A quadcopter's rear right arm is a channel, open below, with a motor at its end. This part closes it and is the foot the craft lands on.

Datum: the arm's pivot axis, z 0 at the seam, x forward with the arm folded, y to the left.

- Follow the arm's outline: 6.6 mm radius round the pivot, 10.9 mm round the motor at (83.3, -12.7), a beam about 9 mm wide between.
- The arm's screw bosses end at z 0.5, at (14.5, -5.9) and (48, -9.5), with 1.1 mm pilot holes.
- The motor stands on a 0.95 mm floor, underside at z 2.65. Its M1.6 threads, 2 mm deep, are at (81.0, -7.7), (88.8, -13.2) and (80.1, -17.2), and are reached from below.
- The motor's cup is 19.9 mm across inside at the seam. Three 0.8 mm leads leave it toward the pivot.
- The ground is at z -8.8.
- The foot takes 10 N from any side.

A sideways push on the foot would peel a thin lid off two small screws, so the motor's own screws hold this one too.

It is a moulded ABS dish, 1.6 mm deep with 0.9 mm walls. Three towers rise from it to the motor's floor and are clamped there. Each screw head sits in a 3.5 mm well on a 1.1 mm web. A 4 mm screw then passes 1.1 + 0.95 mm and enters the motor by 1.95 mm of its 2 mm.

A ring 19.65 mm across fits inside the motor's cup and centres the cover. It is open toward the pivot for the leads. Up to the seam, z 0, it is solid with the dish's rim. A groove between them would be only 0.15 to 0.18 mm wide and 0.4 mm deep, and the fin of mould steel that forms it would be too thin to last.

The foot is hollow, so its wall stays near that of the dish. It tapers to 4.6 mm at the ground, which lets it leave the mould, and its end is rounded.

Two more wells take the 1.4 mm screws along the beam.

CAD program (OpenSCAD, mm):

```openscad
// Rear right cover.

$fn = 96;
eps = 0.01;

WALL = 0.9;
ARM_WALL = 0.95;
DRAFT = tan(1);
PLAY = 0.25;  // running fits of moulded pieces, on the diameter
// self-tapping screws
CLEAR = 1.6;
WELL = 3.1;
Z_LOWER = 16;  // height above the ground of the body's seam over the rear arms
SHELF = 1.1;  // the plates that the arms hang from
ROOT_H = 6;
ROOT_R = 6.6;
COVER_H = 1.6;
END_PLAY = 0.1;
POD_R = 10.9;
POD_FLOOR = 3.6;
LEG_D = 7.3;
FOOT_D = 4.6;
// the motor's screws also hold the cover and its leg
MOTOR_SCREW_D = 1.6;
MOTOR_WELL = 3.5;
MOTOR_SEAT = POD_FLOOR - ARM_WALL - 1.1;

level = Z_LOWER - SHELF - END_PLAY - ROOT_H;
motor = [83.3, 12.7];
plan = [[-4.5, 4.5, 2.6], [-1.2, -6.5, 2.6], [15.5, 0.9, 10],
        [78, 7.5, 2.6], [77, 16.7, 2.6], [10, 9.8, 10]];
screws = [[14.5, 5.9], [48, 9.5]];
MOUNT_PCD = 11;

// The direction from the motor along the beam, in degrees.
toward_root = atan2(screws[0].y - motor.y, screws[0].x - motor.x);
motor_screws = [for (a = [60, 180, 300])
    motor + MOUNT_PCD / 2 * [cos(toward_root + a), sin(toward_root + a)]];

ARC_STEPS = 24;  // facets in each rounded corner of an outline

function unit(v) = v / norm(v);

// One rounded corner at p, reached along u and left along v; a hollow corner has a negative radius.
function corner(p, r, u, v, inset) =
    let (turn = atan2(u.x * v.y - u.y * v.x, u * v),
         side = sign(turn),
         centre = p + [-u.y - v.y, u.x + v.x] * side * r / (1 + u * v),
         start = atan2(-u.x, u.y))
    [for (i = [0 : ARC_STEPS])
        let (a = start + turn * i / ARC_STEPS)
        centre + (side * r - inset) * [cos(a), sin(a)]];

// The outline through anticlockwise corners [x, y, radius], moved in by inset.
function outline(corners, inset = 0) =
    let (n = len(corners), p = [for (c = corners) [c.x, c.y]])
    [for (i = [0 : n - 1])
        each corner(p[i], corners[i][2],
                    unit(p[i] - p[(i + n - 1) % n]),
                    unit(p[(i + 1) % n] - p[i]), inset)];

// A solid through levels [z, inset] of an outline.
module stack(corners, levels) {
    n = len(corners) * (ARC_STEPS + 1);
    top = len(levels) - 1;
    polyhedron(
        points = [for (l = levels) for (p = outline(corners, l[1])) [p.x, p.y, l[0]]],
        faces = concat(
            [[for (i = [0 : n - 1]) i]],
            [[for (i = [n - 1 : -1 : 0]) top * n + i]],
            [for (k = [0 : top - 1]) for (i = [0 : n - 1])
                let (a = k * n + i, b = k * n + (i + 1) % n)
                each [[a, a + n, b + n], [a, b + n, b]]]
        ),
        convexity = 6
    );
}

module pin(at, z0, z1, d) {
    translate([at.x, at.y, z0]) cylinder(h = z1 - z0, d = d);
}

// A drafted boss, or the core of a drafted hole, d across at its tip.
module post(at, root, tip, d) {
    translate([at.x, at.y, root])
        cylinder(h = tip - root, d1 = d + 2 * DRAFT * (tip - root), d2 = d);
}

module disc(at, r, levels) {
    translate([at.x, at.y, 0])
        rotate_extrude()
            polygon(concat(
                [[0, levels[0][0]]],
                [for (l = levels) [r - l[1], l[0]]],
                [[0, levels[len(levels) - 1][0]]]
            ));
}

// The leg, tapered down to a foot with a rounded edge.
module leg(inset) {
    z_top = -COVER_H + inset + 0.1;
    z_foot = inset - level;
    r_top = min(LEG_D, FOOT_D + level / 5) / 2 - inset;
    r_foot = FOOT_D / 2 - inset;
    r = 1.3 - inset;
    slope = atan((r_top - r_foot) / (z_top - z_foot));
    cx = r_foot - r * (1 / cos(slope) - tan(slope));
    steps = 24;
    translate([motor.x, motor.y, 0])
        rotate_extrude()
            polygon(concat(
                [[0, z_foot]],
                [for (i = [0 : steps])
                    let (a = -90 + (90 - slope) * i / steps)
                    [cx + r * cos(a), z_foot + r + r * sin(a)]],
                [[r_top, z_top], [0, z_top]]
            ));
}

// A left cover's skin with its leg, or the dish that lies inset in it.
module cover_skin(inset) {
    levels = [
        [-COVER_H + inset, 0.9 + 0.6 * inset],
        [-0.7 + 0.45 * inset, inset + 0.03],
        [0, inset],
        if (inset > 0) [eps, inset]  // the dish is open at the top
    ];
    stack(plan, levels);
    disc([0, 0], ROOT_R, levels);
    disc(motor, POD_R, levels);
    leg(inset);
}

// a spigot in the motor's cup, solid with the rim up to the seam
module spigot(floor) {
    difference() {
        union() {
            pin(motor, floor, 0.6, 2 * (POD_R - ARM_WALL) - PLAY);
            pin(motor, floor, 0, 2 * POD_R - WALL);
        }
        pin(motor, floor - eps, 0.6 + eps, 2 * (POD_R - ARM_WALL - WALL) - 0.1);
        translate([motor.x, motor.y, 0])
            rotate([0, 0, toward_root])
                translate([0, -5, -1]) cube([12, 10, 3]);
    }
}

module left_cover() {
    floor = -COVER_H + WALL - 0.1;
    pod = POD_FLOOR - ARM_WALL;
    difference() {
        union() {
            difference() {
                cover_skin(0);
                cover_skin(WALL);
            }
            for (at = screws) post(at, floor, 0.5, WELL + 1.6);
            // three towers, clamped under the motor
            for (at = motor_screws) post(at, floor, pod, MOTOR_WELL + 1.7);
            spigot(floor);
        }
        for (at = screws) {
            pin(at, -COVER_H - eps, -0.4, WELL);
            pin(at, -0.4 - eps, 0.5 + eps, CLEAR);
        }
        for (at = motor_screws) {
            post(at, -COVER_H - eps, MOTOR_SEAT, MOTOR_WELL);
            pin(at, MOTOR_SEAT - eps, pod + eps, MOTOR_SCREW_D + 0.2);
        }
    }
}

mirror([0, 1, 0]) left_cover();
```
